- Closes the rear of a robot elbow's belt case and carries three servo motors.
- Datum: axis of motor A; y across, z up. Motor B is at y 90, motor C at z 90.
- Each motor: 80 square, pilot 70 × 3, four 6.6 holes on a 90 circle at 45°, flange 8 thick, up to 3.3 kg.
- A drives a rod through a coupling that takes 0.5 of offset, so A must sit on its axis.
- B and C each drive a belt on 90 centres, with up to 7.2 N m. Each needs at least 0.5 of movement to tighten its belt. Their pulleys, 63 across, go in with the motors.
- Case: a flat rim between radii 42 and 57 round the three axes, 10 ahead of the motors' mounting faces. A cheek stands at y −45.5 and beyond, up to z 52.
- The plate must return to the same place after service.
- A clip post for motor leads stands near y 56, z 80.
- 300 a year.

One plate holds all three axes in a single machined pattern. It is 6061, 10 thick, which puts the motors in their place and is deep enough for M5 threads. It is faced on both sides, milled, drilled in a jig and tumbled.

Motor A's opening is 70, so its pilot centres it. Those of B and C are 71.6. With M5 screws in the motors' 6.6 holes, both can slide 0.8 each way, and their 63 mm pulleys pass through.

The outline follows the case at radius 57 and is cut back to y −45 below z 60, clear of the cheek. Six M5 screws sit in the middle of the rim. Two 5 mm dowels, 195 apart, fix the position: one in a reamed hole, one in a slot 5.04 wide that points at the first, so a small error in spacing doesn't jam the plate. A tapped M6 hole takes the clip post.

CAD program (build123d, mm):

```python
"""Motor plate. Its x and y are the brief's y and z, from motor A's axis; its z runs forward, from the motors' mounting faces at 72 to the case's rim at 82."""

from math import acos, atan2, cos, degrees, hypot, radians, sin, tan
from typing import NamedTuple
from build123d import *

SLIP = 0.04  # a dowel's slot is this much wider than the dowel
LEAD = 0.5  # lead-in chamfer
POINT = 140  # drill point
PITCH = {3: 0.5, 4: 0.7, 5: 0.8, 6: 1, 8: 1.25, 10: 1.5, 12: 1.75, 16: 2}
CLEARANCE = {3: 3.4, 4: 4.5, 5: 5.5, 6: 6.6, 8: 9, 10: 11, 12: 13.5, 16: 18}
COUNTERBORE = {3: 6.5, 4: 7.8, 5: 10, 6: 11, 8: 14, 10: 17.5, 12: 20, 16: 26}


def polar(radius, angle):
    return radius * cos(radians(angle)), radius * sin(radians(angle))


def ring(circle, count, start=0, centre=(0, 0)):
    """Even spots on a bolt circle."""
    return tuple((centre[0] + x, centre[1] + y) for x, y in (polar(circle / 2, start + 360 * k / count) for k in range(count)))


def facing(way, at):
    """The plane whose normal is that axis, at that coordinate. Its x and y are the other two axes, in order; y runs backwards for +Y, -Z and -X."""
    normal = {"X": Vector(1, 0, 0), "Y": Vector(0, 1, 0), "Z": Vector(0, 0, 1)}[way[1]]
    return Plane(normal * at, (0, 1, 0) if way[1] == "X" else (1, 0, 0), normal if way[0] == "+" else -normal)


def flipped(spots):
    return tuple((x, -y) for x, y in spots)


class Holes(NamedTuple):
    """A set of like holes that enter a face: plain, reamed or tapped, with or without a counterbore."""

    face: Plane
    spots: tuple
    d: float
    depth: float
    pitch: float = 0
    through: bool = False
    sunk: tuple = (0, 0)  # counterbore, across and deep
    reamed: bool = False
    tip: int = POINT
    edge: float = 0  # chamfer at its mouth

    @property
    def mouths(self):
        return [self.face.location * Pos(x, y) for x, y in self.spots]

    @property
    def seats(self):
        return [mouth * Pos(0, 0, -self.sunk[1]) for mouth in self.mouths]

    @property
    def drill_d(self):
        return round(self.d - self.pitch + 0.01, 1) if self.pitch else round(self.d - 0.2, 1) if self.reamed else self.d

    @property
    def drill_depth(self):
        return self.depth if self.through else self.depth + (2 * self.pitch if self.pitch else 1.5 if self.reamed else 0)

    @property
    def point(self):
        return self.drill_d / 2 / tan(radians(self.tip / 2))

    @property
    def threads(self):
        ends = [(m.position, (m * Pos(0, 0, -self.depth)).position) for m in self.mouths]
        return [{"male": False, "d": self.d, "pitch": self.pitch, "from": list(a), "to": list(b)} for a, b in ends]


def tapped(face, spots, d, depth, pitch=0, **more):
    return Holes(face, spots, d, depth, pitch or PITCH[d], **more)


def clear(face, spots, screw, depth, sunk=0):
    return Holes(face, spots, CLEARANCE[screw], depth, through=True, sunk=(COUNTERBORE[screw], sunk) if sunk else (0, 0))


SLOT_TRAVEL = 1  # a dowel's slot is this much longer than wide


class DowelSlot(NamedTuple):
    """A dowel's hole, drawn out toward the joint's other dowel: it locates across that line, and gives along it."""

    hole: Holes
    toward: tuple

    @property
    def wide(self):
        return self.hole.d + SLIP

    @property
    def frame(self):
        """At its mouth, with x along the slot."""
        (x, y), (u, v) = self.hole.spots[0], self.toward
        return Plane(self.hole.mouths[0] * Rot(0, 0, degrees(atan2(v - y, u - x))))


def mill_slot(slot):
    with BuildSketch() as outline:
        SlotCenterToCenter(SLOT_TRAVEL, slot.wide)
    cut(prism(outline.sketch, slot.frame, -slot.hole.depth, 0))


def drill(*sets, above=0):
    """Cuts sets of holes in the part that is being built; above: how far metal may stand over their face."""
    for holes in sets:
        across, deep = holes.sunk
        wide = across or holes.d
        steps = [(0, above), (wide + 2 * holes.edge, above), (wide, -holes.edge)] if holes.edge else [(0, above), (wide, above)]
        steps += [(across, -deep), (holes.d, -deep)] if across else []
        steps += [(holes.d, -holes.depth)]
        if holes.drill_depth > holes.depth:
            steps += [(holes.drill_d, -holes.depth), (holes.drill_d, -holes.drill_depth)]
        tool = turned(steps + [(0, -holes.drill_depth - (0 if holes.through else holes.point))])
        with Locations(*holes.mouths):
            add(tool, mode=Mode.SUBTRACT)


def corners(profile):
    """A half section (diameter, z, edge) as (radius, z, arc): an edge over 0 is a chamfer, under 0 a radius; arc is signed, for the side that ends there."""
    points, out = [Vector(p[0] / 2, p[1]) for p in profile], []
    for k, (here, given) in enumerate(zip(points, profile)):
        edge = given[2] if len(given) > 2 else 0
        back, on = (points[k - 1] - here).normalized(), (points[(k + 1) % len(points)] - here).normalized()
        cut = edge if edge >= 0 else -edge / tan(radians(back.get_angle(on) / 2))
        a, b = here + back * cut, here + on * cut
        out += [(a.X, a.Y, 0), (b.X, b.Y, 0 if edge > 0 else edge * (1 if back.cross(on).Z < 0 else -1))] if edge else [(a.X, a.Y, 0)]
    return out


def section(profile):
    nodes = corners(profile)
    with BuildSketch(Plane.XZ) as half:
        with BuildLine():
            for a, b in zip([nodes[-1], *nodes], nodes):
                RadiusArc(a[:2], b[:2], b[2]) if b[2] else Line(a[:2], b[:2])
        make_face()
    return half.sketch


def turned(profile, plane=Plane.XY):
    """A half section revolved about the plane's normal."""
    with BuildPart() as solid:
        revolve(section(profile), Axis.Z)
    return plane.location * solid.part


def belted(*circles):
    """The outline that a belt would make round circles (x, y, radius), listed anticlockwise."""
    turn = []
    for (x, y, r), (u, v, q) in zip(circles, [*circles[1:], circles[0]]):
        turn.append(degrees(atan2(v - y, u - x) - acos((r - q) / hypot(u - x, v - y))))
    on = lambda c, a: Vector(c[:2]) + Vector(polar(c[2], a))
    with BuildSketch() as outline:
        with BuildLine():
            for k, circle in enumerate(circles):
                sweep_angle = (turn[k] - turn[k - 1]) % 360
                ThreePointArc(on(circle, turn[k - 1]), on(circle, turn[k - 1] + sweep_angle / 2), on(circle, turn[k]))
                Line(on(circle, turn[k]), on(circles[(k + 1) % len(circles)], turn[k]))
        make_face()
    return outline.sketch


def rounded(points):
    """A polygon (x, y, corner radius), anticlockwise."""
    with BuildSketch() as outline:
        Polygon(*[p[:2] for p in points], align=None)
        for x, y, radius in (p for p in points if len(p) > 2):
            fillet(outline.vertices().sort_by_distance((x, y, 0))[0], radius)
    return outline.sketch


def prism(sketch, plane, low, high):
    with BuildPart() as solid:
        extrude(Pos(0, 0, low) * sketch, high - low, dir=(0, 0, 1))
    return plane.location * solid.part


class Plug(NamedTuple):
    thread: int
    d: int
    long: int
    entry: float  # for its lead
    high: int  # of its socket's axis, over the motor's side


POWER_PLUG = Plug(15, 19, 58, 8.4, 13)
ENCODER_PLUG = Plug(15, 19, 46, 8.4, 13)


class Servo(NamedTuple):
    name: str
    frame: int
    length: int
    flange: int
    pilot: int
    pilot_high: int
    circle: int
    screw: int
    shaft: int
    shaft_long: int
    key: int
    sockets: tuple  # power and encoder socket, across the side face
    grams: int
    plugs: tuple = POWER_PLUG, ENCODER_PLUG

    @property
    def bolts(self):
        return clear(facing("-Z", -self.flange), ring(self.circle, 4, 45), self.screw, self.flange)


WRIST_SERVO = Servo("AC servo motor 80 frame, 400 V, 0.75 kW, 2.4 N m, peak 7.2 N m, 24 V brake, 17-bit absolute encoder, PTC thermal protector", 80, 190, 8, 70, 3, 90, 6, 19, 35, 6, (15, -14), 3300)
ROLL_SERVO = Servo("AC servo motor 80 frame, 400 V, 0.4 kW, 1.3 N m, peak 3.8 N m, 24 V brake, 17-bit absolute encoder, PTC thermal protector", 80, 178, 8, 70, 3, 90, 6, 14, 30, 5, (18, -4), 2600)
POST_STUD = (6, 10)
PLATE_X = 72
CASE_X = 82
BELT_CENTRES, CASE_R, CASE_ROOM_R, PLATE_SIDE, PLATE_NOTCH = 90, 57, 42, -45, 60
MOTOR_SPOTS = {"J6": (0, 0), "J4": (BELT_CENTRES, 0), "J5": (0, BELT_CENTRES)}  # motors A, B and C, in that order
CASE_RIM = (CASE_R + CASE_ROOM_R) / 2
CASE_SPOTS = ((0, -CASE_RIM), (BELT_CENTRES, -CASE_RIM), (BELT_CENTRES + CASE_RIM, 0), (80, 80), (0, BELT_CENTRES + CASE_RIM), (-CASE_RIM, BELT_CENTRES))
CASE_PIN_SPOTS = flipped(((BELT_CENTRES / 2, -CASE_RIM), (-CASE_RIM / 2, BELT_CENTRES + 43)))
MOTOR_PLATE_FACE = facing("-Z", PLATE_X)
MOTOR_SHIFT = 0.8
MOTOR_SEATS = {"J6": ROLL_SERVO.pilot, "J4": WRIST_SERVO.pilot + 2 * MOTOR_SHIFT, "J5": WRIST_SERVO.pilot + 2 * MOTOR_SHIFT}
MOTOR_PLATE_BOLTS = clear(MOTOR_PLATE_FACE, flipped(CASE_SPOTS), 5, CASE_X - PLATE_X)
MOTOR_PLATE_DOWEL = Holes(MOTOR_PLATE_FACE, CASE_PIN_SPOTS[:1], 5, CASE_X - PLATE_X, through=True, reamed=True)
MOTOR_PLATE_SLOT = DowelSlot(MOTOR_PLATE_DOWEL._replace(spots=CASE_PIN_SPOTS[1:]), CASE_PIN_SPOTS[0])
MOTOR_PLATE_TAPS = tapped(MOTOR_PLATE_FACE, flipped([p for c in MOTOR_SPOTS.values() for p in ring(WRIST_SERVO.circle, 4, 45, c)]), 5, CASE_X - PLATE_X, through=True)
PLATE_POST_TAP = tapped(MOTOR_PLATE_FACE, ((56, -80),), POST_STUD[0], CASE_X - PLATE_X, through=True)


def oblong(x, y, radius):
    return rounded([(x[0], y[0], radius), (x[1], y[0], radius), (x[1], y[1], radius), (x[0], y[1], radius)])


def cut(*solids):
    for solid in solids:
        add(solid, mode=Mode.SUBTRACT)


def seat(d, face, depth, at=(0, 0), lead=LEAD):
    """A bore into a face, with its lead-in."""
    mouth = [(0, 0), (d + 2 * lead, 0), (d, -lead)] if lead else [(0, 0), (d, 0)]
    return turned([*mouth, (d, -depth), (0, -depth)], face.shift_origin(face.from_local_coords(at)))


def case_outline(radius):
    return belted(*[(*spot, radius) for spot in MOTOR_SPOTS.values()])


def plate_outline():
    """The belt case's outline, cut back toward -x, where the cheek stands."""
    with BuildSketch() as outline:
        add(case_outline(CASE_R))
        add(oblong((-100, PLATE_SIDE), (-100, PLATE_NOTCH), 10), mode=Mode.SUBTRACT)
    return outline.sketch


with BuildPart() as plate:
    add(prism(plate_outline(), Plane.XY, PLATE_X, CASE_X))
    cut(*[seat(MOTOR_SEATS[axis], MOTOR_PLATE_FACE, CASE_X - PLATE_X, (y, -z)) for axis, (y, z) in MOTOR_SPOTS.items()])
    drill(MOTOR_PLATE_BOLTS, MOTOR_PLATE_DOWEL, MOTOR_PLATE_TAPS, PLATE_POST_TAP)
    mill_slot(MOTOR_PLATE_SLOT)

result = plate.part
```
